We need the lid for the oil bath of a loom's take-up gears, on the outside of the left frame. It also carries the worm box that drives them. Measure from the pinion's axis on the frame's face: y rearward, z up.

- Bath opening: y −110 to 105, z −88 to 225, corners 40, with a 0.5 gasket.
- M8 threads in the frame (y, z): (−107, −85), (110, −74), (117, 132), (102, 222), (−107, 222), (−122, 132).
- Locating pins of 10: (−122, −8), round, and (117, 172), a diamond pin with its lands across the line between the two.
- Worm box: face 16 out from the frame, spigot 80 x 3, four M8 on a circle of 95 at 45°.
- Pinion shaft 25, with a lip seal 25 x 40 x 7. Oil stands at z −13.

The box reacts 137 N m and about 1.4 kN sideways. The next cover begins at y 134; the frame ends at y −150 and z 252. Yearly need: 400.

This lid has to seal a bath and also hold a gearbox in line with a shaft whose other bearing sits in the frame. Two holes of 10 fit the frame's pins, 299 apart, and set that line. The torque alone loads each pin with 137 / 0.299 = 460 N. The screws only clamp.

Grey iron, sand cast, gives the plate, rim and boss in one piece. The plate is 12 thick and follows the opening with a rim of 24 for the gasket. A round boss of 124 rises to 15.5 under the worm box. It holds a recess 3.5 deep for the spigot and, from inside, a seat 7 deep for the seal, with 5 of metal between them. A plate of 12 throughout would leave only 1.5.

Outside, only the boss and the six screw seats are machined. The seats leave 10.5 under the heads. The inner face has a shallow cast pocket.

The worm box's four screws go in from the bath through plain holes of 9, and the lower two lie 21 under the oil. Past bare heads it would creep through to the box's face and drip out there. So each screw has a bonded sealing washer for M8 under its head, on the flat face that is machined for the gasket. With a washer 1 thick, a screw M8 x 30 passes 15.5 of iron and still has 13.5 in the box.

The part in FreeCAD (millimetres):

```python
"""Gear cover. Shuts the take-up gears' oil bath on the left and carries a worm box 063; its origin lies on the pinion."""

import FreeCAD as App
import Part
from FreeCAD import Vector
import math

GEAR_ROOM = [(40, 520, 40), (255, 520, 40), (255, 833, 40), (40, 833, 40)]
GEAR_COVER_HOLES = [(43, 523), (260, 534), (267, 740), (252, 830), (43, 830), (28, 740)]
COVER_T = 16
COVER_PARTING = 6
GEAR_COVER_RIM = 11
COVER_RIM = 24
GEAR_DOWELS = [(28, 600), (267, 780)]
GASKET_T = 0.5
DOWEL_D = 10
SEAL_SEATS = {27: (27.5, 40), 50: (54, 72)}  # by shaft: its way through the wall, the seat of its DIN 3760 seal; 27 stands for the pinion's shaft, which is 25 at the seal
SPOT_FACE = {5: 10, 8: 20, 10: 25, 12: 26, 16: 33}
DRAFT, STOCK = 1.5, 3  # degrees on cast walls, and what a casting has to spare on faces that are machined
TAKE_UP = (150, 728)
TAKE_UP_MODULE = 3
TAKE_UP_TEETH = (16, 64)
TAKE_UP_PINION = (TAKE_UP[0], TAKE_UP[1] - TAKE_UP_MODULE * sum(TAKE_UP_TEETH) / 2)
SMALL_WORM = (63, 72, 53, 25, 8, 80, 95)
WORM_SPIGOT_L = 3
WORM_BOLTS = 4


def polar(centre, radius, angle):
    return centre[0] + radius * math.cos(math.radians(angle)), centre[1] + radius * math.sin(math.radians(angle))


def about(centre, points):
    return [(centre[0] + u, centre[1] + v) for u, v in points]


def ring_of(count, radius, start=0, centre=(0, 0)):
    return [polar(centre, radius, start + 360 * k / count) for k in range(count)]


CLEAR = {3: 3.2, 4: 4.5, 5: 5.5, 6: 6.6, 8: 9, 10: 11, 12: 13.5, 16: 17.5}


def rect(x, u0, u1, v0, v1, radius):
    """A rectangle with round corners, across the x axis."""
    corners = [(u1 - radius, v0 + radius, -90), (u1 - radius, v1 - radius, 0),
               (u0 + radius, v1 - radius, 90), (u0 + radius, v0 + radius, 180)]
    arcs = [[Vector(x, *polar((u, v), radius, start + turn)) for turn in (0, 45, 90)] for u, v, start in corners]
    edges = []
    for arc, following in zip(arcs, arcs[1:] + arcs[:1]):
        edges.append(Part.Arc(*arc).toShape())
        edges.append(Part.makeLine(arc[-1], following[0]))
    return Part.Wire(edges)


def drafted(sizes, start, end, edge=0):
    """A cast pad or pocket: full size at start, narrowing toward end, where its edge is rounded."""
    u0, u1, v0, v1, radius = sizes
    inset = abs(end - start) * math.tan(math.radians(DRAFT))
    narrow = rect(end, u0 + inset, u1 - inset, v0 + inset, v1 - inset, radius - inset)
    lump = Part.makeLoft([rect(start, *sizes), narrow], True, True)
    if edge:
        lump = lump.makeFillet(edge, [e for e in lump.Edges if abs(e.CenterOfMass.x - end) < 1e-3])
    return lump


def bore(shape, diameter, start, end, centres=((0, 0),)):
    return shape.cut([Part.makeCylinder(diameter / 2, end - start, Vector(start, u, v), Vector(1, 0, 0))
                      for u, v in centres])


def worm_bolts(worm, count=WORM_BOLTS):
    """The tapped circle in a worm box's side face."""
    return ring_of(count, worm[6] / 2, 45)


def cover_outline(room, origin):
    (u0, v0, radius), (u1, v1, _) = room[0], room[2]
    return (u0 - COVER_RIM - origin[0], u1 + COVER_RIM - origin[0],
            v0 - COVER_RIM - origin[1], v1 + COVER_RIM - origin[1], radius + COVER_RIM)


def gear_cover_casting():
    plate = -GEAR_COVER_RIM - 1.5
    sizes = cover_outline(GEAR_ROOM, TAKE_UP_PINION)
    casting = drafted(sizes, -COVER_PARTING, plate, 2)
    casting = casting.fuse(drafted(sizes, -COVER_PARTING, -GASKET_T))
    height = COVER_T + plate + 1
    boss = Part.makeCone(62, 62 - height * math.tan(math.radians(3)), height, Vector(plate + 1, 0, 0), Vector(-1, 0, 0))
    casting = casting.fuse(boss).removeSplitter()
    seam = [e for e in casting.Edges if (e.CenterOfMass - Vector(plate, 0, 0)).Length < 0.01]
    casting = casting.makeFillet(2, seam)
    return casting.cut(drafted((-95, 90, 118, 210, 25), STOCK - GASKET_T, 2 - COVER_PARTING, 4))


bolts, dowels = (about((-TAKE_UP_PINION[0], -TAKE_UP_PINION[1]), places) for places in (GEAR_COVER_HOLES, GEAR_DOWELS))
part = gear_cover_casting()
part = bore(part, SEAL_SEATS[27][0], -COVER_T, 0)
part = bore(part, SEAL_SEATS[27][1], -GASKET_T - 7, 0)  # seal seat
part = bore(part, CLEAR[8], -COVER_T, 0, bolts + worm_bolts(SMALL_WORM))  # the worm box's screws have sealing washers under their heads, in the bath
part = bore(part, SPOT_FACE[8], -COVER_T, -GEAR_COVER_RIM, bolts)
part = bore(part, DOWEL_D, -COVER_T, 0, dowels)
part = bore(part, SMALL_WORM[5], -COVER_T, WORM_SPIGOT_L + 0.5 - COVER_T)  # H8 for the box's spigot

result = part
Part.show(result)
```
